Two ears carry a toy excavator's bucket, one either side of the stick. Each hangs on a 2 mm steel pin, the datum, on which it swings. A link's rectangular end, 2.5 × 3 mm, turns in it 20 mm above that pin and pushes the pair with about 14 N. The bucket's back plate, 2.5 mm thick, stands upright with its near face 12 mm ahead of the pin, from 1.5 mm below it to 22.5 mm above, and can be slotted. The ears must not pull out of it, although glue isn't allowed; 2 mm pins across the inside of the bucket may be used. The shop supplies 40,000 a year.

The link's push turns the bucket about its pin, with a moment of up to 14 × 20 = 280 N mm, and tries to pull one end of the ear out of the back plate. I use two tabs, 12.5 mm apart, so each sees 280 / 12.5 = 22 N for the pair, or 11 N per ear.

Friction alone shouldn't hold that. The 6 mm tabs reach 7.5 mm, well through the 2.5 mm back, and have 1.9 mm holes right behind it. A 2 mm pin pressed through each pair of tabs locks both ears. Beyond the pin 3 mm of wood remains.

The pivot hole is 2.2 mm to run freely, and the link's hole 4.2 mm, for an end 3.9 mm across its corners. The ear is 2.5 mm plywood, laser-cut, with radii of 4.5 and 5.5 mm round the two pivots and a hollowed rear edge.

CAD program (CadQuery, mm):

```python
"""Bucket ear."""

from math import acos, atan2, cos, degrees, hypot, radians, sin
import cadquery as cq

T = 2.5  # modelling plywood
TAB = 6
LEAD_IN = 0.4
TRUNNION_HOLE = 4.2
PIN_D = 2
PIN_HOLE = 2.2
TIGHT_HOLE = 1.9
EAR_L, EAR_RADII, EAR_WAIST_R, EAR_SPAN, EAR_TAB_Y = 20, (4.5, 5.5), 10, (-1, 21.5), (4, 16.5)
EAR_TAB_L = 7.5  # the tabs reach into the bucket, where a pin locks each pair
BACK_X = 12


def polar(length, angle, start=(0, 0)):
    return start[0] + length * cos(radians(angle)), start[1] + length * sin(radians(angle))


def bearing(a, b):
    return degrees(atan2(b[1] - a[1], b[0] - a[0]))


def span(a, b):
    return hypot(b[0] - a[0], b[1] - a[1])


def apex(a, from_a, b, from_b):
    """The point at these distances from a and b, to the left of the way from a to b."""
    base = span(a, b)
    return polar(from_a, bearing(a, b) + degrees(acos((from_a**2 + base**2 - from_b**2) / (2 * from_a * base))), a)


BUCKET_KEYS = [(BACK_X + T + PIN_D / 2, y) for y in EAR_TAB_Y]


def tabs(places, length, reach=T):
    """Tabs with a lead-in, which stand on an edge at these places and point along +x."""
    return (
        cq.Workplane("XY")
        .pushPoints([(x + reach / 2, y) for x, y in places])
        .rect(reach, length)
        .extrude(T)
        .edges("|Z and >X")
        .chamfer(LEAD_IN)
    )


small, big = EAR_RADII
eye = (0, EAR_L)
waist = apex((0, 0), small + EAR_WAIST_R, eye, big + EAR_WAIST_R)
top, bottom = (0, EAR_L + big), (0, -small)
a, b = polar(big, bearing(eye, waist), eye), polar(small, bearing((0, 0), waist))
low, high = ((BACK_X, y) for y in EAR_SPAN)

# the arc from high to top runs level at the top
crown_r = span(top, high) ** 2 / (2 * (top[1] - high[1]))
crown = polar(crown_r, 90 + bearing(top, high), (0, top[1] - crown_r))

ear = (
    cq.Workplane("XY")
    .moveTo(*top)
    .threePointArc((-big, EAR_L), a)
    .threePointArc((waist[0] + EAR_WAIST_R, waist[1]), b)
    .threePointArc((-small, 0), bottom)
    .tangentArcPoint(low, relative=False)
    .lineTo(*high)
    .threePointArc(crown, top)
    .close()
    .extrude(T)
    .union(tabs([(BACK_X, y) for y in EAR_TAB_Y], TAB, EAR_TAB_L))
    .faces(">Z")
    .workplane(origin=(0, 0, 0))
    .pushPoints([(0, 0)])
    .hole(PIN_HOLE)
    .pushPoints(BUCKET_KEYS)
    .hole(TIGHT_HOLE)
    .pushPoints([eye])
    .hole(TRUNNION_HOLE)
)

result = ear
```
